Inside the lid of a hard case, a pad cushions two rows of card slabs from above. The lid's ceiling is 33 mm above the rim; its walls start from an opening of 244 x 185 mm with corners of 15.5 mm radius, lean in by 6° and meet the ceiling in an 8.5 mm cove. Most slabs reach 23 mm above the rim and some 25 mm. The rows lie 11 to 100 mm either side of the middle and run 165 mm front to back. The pad must yield easily, so that shutting the lid stays light, and stay in place when the lid is open. 20,000 a year.

Slab heights differ, so the pad needs a soft, deep first contact rather than a flat face. It is open-cell polyurethane, foamed in a shut mould that parts at the foot of its peaks, and a self-adhesive backing made for PP holds it in the lid.

A 5 mm sheet fills the ceiling and follows the cove. From it hang 83 rounded peaks, 8 mm tall, in two staggered grids of 28 mm pitch. Their tips reach down to 20 mm above the rim, so ordinary slabs press them in by 3 mm and the tallest by 5 mm. Only small tips are squeezed, which keeps the push low.

The peak rows are 14 mm apart from front to back, and each is about 8.5 mm wide at the height of the slabs' tops, so a 6 mm slab can't stand between two rows untouched. The outermost rows are 70 mm from the middle, however. The last slab at each end stands beyond their tips and can lift up to 3 mm before it meets their flanks.

The model, in CadQuery:

```python
"""Lid pad, as it hangs in the lid: Z points up from the sheet's underside, 28 mm above the rim."""

import cadquery as cq

INSIDE_L, INSIDE_W, CORNER_R = 244, 185, 15.5
WALL = 3.5
LID_H, LID_DRAFT, LID_EDGE = 36.5, 6, 12
PAD_T, PAD_OFFSET, PEAK_H, PEAK_R, PEAK_PITCH = 5, -0.5, 8, 8, 28


def outline(offset):
    """The opening's outline, grown by offset."""
    return (
        cq.Sketch()
        .rect(INSIDE_L + 2 * offset, INSIDE_W + 2 * offset)
        .vertices()
        .fillet(CORNER_R + offset)
    )


peak = (
    cq.Workplane("XZ")
    .polyline([(0, 0), (PEAK_R, 0), (2, -PEAK_H), (0, -PEAK_H)])
    .close()
    .revolve(360, (0, 0), (0, 1))
    .faces("<Z")
    .edges()
    .fillet(3)
)

# The sheet follows the lid's cove
pad = (
    cq.Workplane("XY", origin=(0, 0, PAD_T + WALL - LID_H))
    .placeSketch(outline(PAD_OFFSET))
    .extrude(LID_H - WALL, taper=LID_DRAFT)
    .faces(">Z")
    .edges()
    .fillet(LID_EDGE - WALL)
    .intersect(
        cq.Workplane("XY").box(INSIDE_L, INSIDE_W, LID_H, centered=(True, True, False))
    )
)
for nx, ny in [(8, 6), (7, 5)]:
    peaks = (
        cq.Workplane("XY")
        .rarray(PEAK_PITCH, PEAK_PITCH, nx, ny)
        .eachpoint(lambda loc: peak.val().moved(loc))
    )
    pad = pad.union(peaks)

result = pad
```
